A power shelf hangs in a 19-inch rack by its two front corners alone. Each corner bracket carries 50 N and a moment of 7 Nm that tips the shelf's rear down. The shelf's flat steel side is 222 mm from the rack's centreline and 43.6 high. The rack takes M6 screws 232.55 mm from the centreline, 31.75 apart about mid-height, its opening begins at 225 mm, and the front must end at 241.3 mm. Behind the bracket's front face, 40 mm of the side is free before a cover skirt begins. The side has four M4 clinch nuts there, 13 and 30 mm behind that face and 13 mm above and below mid-height. One bracket of each pair also holds an M6 earth stud at mid-height, and current must pass from it to the shelf's side. The maker needs 3,000 left and 3,000 right a year.

Only 3 mm lies between the shelf's side and the rack opening. The moment puts 7,000 / 31.75 = 220 N on a rack screw, about 10 mm out from the bend. On half the height, 21.8 mm, 2 mm steel sees 220 × 10 / 14.5 = 150 MPa; 1 mm would see four times that and yield. So it is 2 mm galvanised steel, with 1 mm of room left. That stress is near the yield of the softest sheet, and I would load-test it.

The bracket is an L, laser-cut and bent at 2 mm inside radius, with a 38 mm leg. To clear that radius, the rack rail's edge must be rounded by at least 1 mm. Four countersunk M4 screws hold the leg, with heads flush and a 0.75 mm land beneath.

The rack slots are 8.5 × 6.8 to take up rack tolerance. A 6 mm hole between them takes the earth stud. Everything is symmetrical about mid-height, so the same piece turned over fits the other side. Powder is masked where it meets the shelf, and on the front round the stud's hole, 14 mm across, so that the earth current passes through bare metal.

CAD program (OpenSCAD, mm):

```openscad
// Ear, the right-hand bracket; turned over, it is the left one.
//
// x runs outward from the shelf's side, 222 mm from the rack's centreline; y runs back from the ear's front face, and z up from mid-height.

$fn = 96;

WIDTH = 444;
HEIGHT = 43.6;
SIDE = WIDTH / 2;
MID = HEIGHT / 2;
CLEAR = 4.5;  // M4 clearance hole
SINK = 7;  // small M4 countersunk head
PANEL = 482.6;
RACK_X = 465.1;
RACK_Z = 31.75;
RACK_SLOT = [8.5, 6.8];
EAR_T = 2;
EAR_R = 2;
EAR_LEG = 38;
EAR_HOLES = [for (y = [13, 30], z = [-13, 13]) [y, z]];  // behind the ear's face and above its middle
SLOT_X = RACK_X / 2 + 0.75;
CORNER_R = 1.5;
EPS = 0.01;

function arc(centre, r, from, to, steps = $fn / 4) =
    [for (i = [0:steps]) let (a = from + (to - from) * i / steps) centre + r * [cos(a), sin(a)]];

module profile() {
    bend = [EAR_T + EAR_R, EAR_T + EAR_R];
    polygon(concat(
        [[PANEL / 2 - SIDE, 0]],
        arc(bend, EAR_T + EAR_R, 270, 180),
        [[0, EAR_LEG], [EAR_T, EAR_LEG]],
        arc(bend, EAR_R, 180, 270),
        [[PANEL / 2 - SIDE, EAR_T]]
    ));
}

// waste outside the two rounded corners at the end of a leg
module corners(length) {
    for (side = [0, 1])
        mirror([0, side])
            translate([length - CORNER_R, MID - CORNER_R])
                difference() {
                    square(CORNER_R + EPS);
                    circle(CORNER_R);
                }
}

module slot(size) {
    hull()
        for (s = [-1, 1])
            translate([s * (size[0] - size[1]) / 2, 0])
                circle(d = size[1]);
}

// cuts a front view, x by z, through the face
module through_face() {
    translate([0, EAR_T + EPS, 0])
        rotate([90, 0, 0])
            linear_extrude(EAR_T + 2 * EPS)
                children();
}

// cuts a side view, y by z, through the leg
module through_leg() {
    translate([-EPS, 0, 0])
        rotate([90, 0, 90])
            linear_extrude(EAR_T + 2 * EPS)
                children();
}

module ear() {
    difference() {
        linear_extrude(HEIGHT, center = true)
            profile();

        through_face() {
            corners(PANEL / 2 - SIDE);
            for (s = [-1, 1])
                translate([SLOT_X - SIDE, s * RACK_Z / 2])
                    slot(RACK_SLOT);
            translate([SLOT_X - SIDE, 0])
                circle(d = 6);
        }

        through_leg() {
            corners(EAR_LEG);
            for (p = EAR_HOLES)
                translate(p)
                    circle(d = CLEAR);
        }

        // 90 degree countersinks
        for (p = EAR_HOLES)
            translate([EAR_T - SINK / 2, p[0], p[1]])
                rotate([0, 90, 0])
                    cylinder(h = SINK / 2 + EPS, r1 = 0, r2 = SINK / 2 + EPS);
    }
}

ear();
```
